Suction pulls the turning half of a hose swivel against its fixed half with up to 38 N, and something must run between them. The turning half is ABS, with a flange of 57 mm diameter and a 40.4 mm stem. Two opposite keys on the stem are 4 mm wide, stand 1.4 mm proud and reach 2 mm down from the flange. The fixed half is a polypropylene face from 42 to 55 mm diameter, with two windows between 49.8 and 52.4 mm that should stay covered. The part works in pool water with some grit, turns slowly, gets no grease, and must run on the polypropylene side only. The yearly need is 30,000.

Slow sliding in water without grease is what acetal does well, and as a moulding it needs no finishing. The load is small: 38 N over about 940 mm² is 0.04 MPa. Pool chlorine slowly attacks acetal, though, and chalks its surface. Under so small a load this costs wear and not strength, so the washer must be offered as a spare.

To run on one side only, the washer has to turn with the stem. Two notches 4.4 mm wide take the keys with 0.2 mm to spare. The thickness is 2.6 mm, so the 2 mm keys stop 0.6 mm short of the polypropylene face and can't scrape it until that much has worn away. The washer must be changed before then.

The outside matches the flange at 57 mm. It overhangs the fixed face and covers the windows, and suction keeps the faces shut against grit. The bore is 40.8 mm, an easy slip over the stem. The edges on the flange side have small chamfers.

The model, in FreeCAD:

```python
"""Thrust washer."""

import FreeCAD as App
import Part
from FreeCAD import Vector

PLAY = 0.2
LEAD_IN = 0.6
WASHER_D, WASHER_T = 57, 2.6
TAB_W = 4
TAB_T = 1.4
STEM_D = 40.4

washer = Part.makeCylinder(WASHER_D / 2, WASHER_T)
washer = washer.cut(Part.makeCylinder(STEM_D / 2 + PLAY, WASHER_T))
top_edges = [e for e in washer.Edges if e.CenterOfMass.z > WASHER_T - 0.01]
washer = washer.makeChamfer(LEAD_IN / 2, top_edges)

# notches for the stem's two keys: the washer turns with the stem and runs on the polypropylene face alone
notch_w = TAB_W + 2 * PLAY
notch_r = STEM_D / 2 + TAB_T + PLAY
# one box across the bore cuts both
notches = Part.makeBox(notch_w, 2 * notch_r, WASHER_T, Vector(-notch_w / 2, -notch_r, 0))

result = washer.cut(notches)
Part.show(result)
```
